Between squeezes of a ratcheting duct cutter, this catch stops the blade from springing back, by up to 3.8 kN if the duct returns the whole load. In mm from its 7.96 mm pivot pin, the blade's centre is at (-45.5, 25.5), and the catch must bed at (-13.2, -4.4) in round gullets of 1.25 mm radius centred 44 mm from the blade's centre, under crests at 45.5 mm. It works in a slot of the handle, 6.1 mm wide at the catch's tip and 5.6 mm at its tail; a spring of 4 mm outside and 3 mm inside diameter presses it toward -y at (5.6, 5.7) with 7 to 9 N. For release, a flat on the handle, at (5.7, -2.1) to (8.7, -2.0) when shut, turns anticlockwise about the same pin, must meet the catch after 26.5° and lift it clear within another 16°. Yearly need: 20,000, for oiled outdoor use.

This small piece has a tooth, a bearing and a lifting face in one outline, so it is metal injection moulded in 42CrMo4, then hardened and blackened. Draft runs from the middle, so the mould parts there.

The tip has a 1.2 mm radius and beds in the 1.25 mm gullet, not on a sharp corner. The pivot lies outside the tangent to the teeth at the tip, so the blade's back-push draws the catch inward. At 5.2 mm wide it has room in the slot, and its pin sees 3,800 / (8 x 5.2) = 91 MPa. The bore is 8.1 mm, to turn freely.

Behind the pivot, the tail's underside is a flat set to meet the handle's flat at 26.5°. A further 16° moves the tip, 13.9 mm from the pivot, about 1 mm clear of the crests. On the tail's top, a spigot 2.8 mm in diameter and 1.8 mm high centres the spring.

CAD program (CadQuery, mm):

```python
"""Catch pawl. Its tip holds the teeth; its tail has a spigot for the spring, and a flat underside for the handle to lift.

The origin is the blade's centre; the pivot pin, from which the brief measures, is at HINGE."""

import cadquery as cq
from math import atan2, cos, degrees, dist, radians, sin, tan


def radial(radius, angle, centre=(0, 0)):
    return centre[0] + radius * cos(radians(angle)), centre[1] + radius * sin(radians(angle))


def swung(point, angle):
    """Where a point of the handle lies when that is opened by angle."""
    return radial(dist(point, HINGE), degrees(atan2(point[1] - HINGE[1], point[0] - HINGE[0])) + angle, HINGE)


def apex(centre, front, back):
    """Where the two flanks of a pawl's round tip would meet; they run off toward the angles front and back."""
    return radial(-PAWL_TIP_R / sin(radians(back - front) / 2), (front + back) / 2, centre)


PITCH = 7
SEAT_R = 44
DRIVE_SEAT = -72
SPARE_TEETH = 3
LAST_SEAT = DRIVE_SEAT + SPARE_TEETH * PITCH
HINGE = (45.5, -25.5)
LIFT = 26.5
BACK_END = [(51.2, -27.6), (54.2, -27.5)]  # the flat that lifts the catch's tail
PAWL_TIP_R = 1.2
PAWL_DRAFT = 0.6
PAWL_EDGE = 0.5
BACK_OFF = 1.2  # degrees that the blade gives back after a stroke; after the last, where the teeth end, one tooth more
CATCH_TIP, CATCH_FRONT, CATCH_BACK = radial(SEAT_R, LAST_SEAT + PITCH + BACK_OFF), -49, -6
CATCH_APEX = apex(CATCH_TIP, CATCH_FRONT, CATCH_BACK)
CATCH_W, CATCH_HOLE, CATCH_HUB, CATCH_SEAT, SPIGOT_D, SPIGOT_L = 5.2, 8.1, 5.5, (51.1, -19.8), 2.8, 1.8
CATCH = [(*CATCH_APEX, PAWL_TIP_R), (*radial(7.8, CATCH_FRONT, CATCH_APEX), 2), (51.1, -29.8, CATCH_HUB), (*swung((50.8, BACK_END[0][1]), LIFT), 0.4),
         (*swung(BACK_END[1], LIFT), 0.7), (53.7, CATCH_SEAT[1], 0.7), (42.6, CATCH_SEAT[1], CATCH_HUB), (*radial(6.7, CATCH_BACK, CATCH_APEX), 3)]


def profile(corners):
    """The closed outline through (x, y, radius) corners, each rounded by its radius."""
    outline = cq.Workplane("XY")
    points = [cq.Vector(x, y) for x, y, _ in corners]
    for i, (_, _, r) in enumerate(corners):
        corner = points[i]
        back = (points[i - 1] - corner).normalized()
        ahead = (points(i + 1) if callable(points) else points[(i + 1) % len(points)]) - corner
        ahead = ahead.normalized()
        half = back.getAngle(ahead) / 2
        start = corner + back * (r / tan(half))
        middle = corner + (back + ahead).normalized() * (r / sin(half) - r)
        end = corner + ahead * (r / tan(half))
        outline = outline.lineTo(start.x, start.y) if i else outline.moveTo(start.x, start.y)
        outline = outline.threePointArc((middle.x, middle.y), (end.x, end.y))
    return outline.close()


def lozenge(outline, width):
    """A pawl's outline given width, with draft from the middle and rounded edges."""
    return (
        outline.extrude(width / 2, taper=PAWL_DRAFT)
        .faces(">Z").edges().fillet(PAWL_EDGE)
        .mirror("XY", union=True)
    )


spigot = (
    cq.Workplane("XY", origin=(*CATCH_SEAT, 0))
    .moveTo(0, -1)
    .lineTo(SPIGOT_D / 2, -1)
    .lineTo(SPIGOT_D / 2, SPIGOT_L - 0.8)
    .tangentArcPoint((-0.8, 0.8))
    .lineTo(0, SPIGOT_L)
    .close()
    .revolve(360, (0, 0), (0, 1))
)

hole = cq.Workplane("XY", origin=(*HINGE, 0)).circle(CATCH_HOLE / 2).extrude(CATCH_W, both=True)

result = lozenge(profile(CATCH), CATCH_W).union(spigot).cut(hole)
```
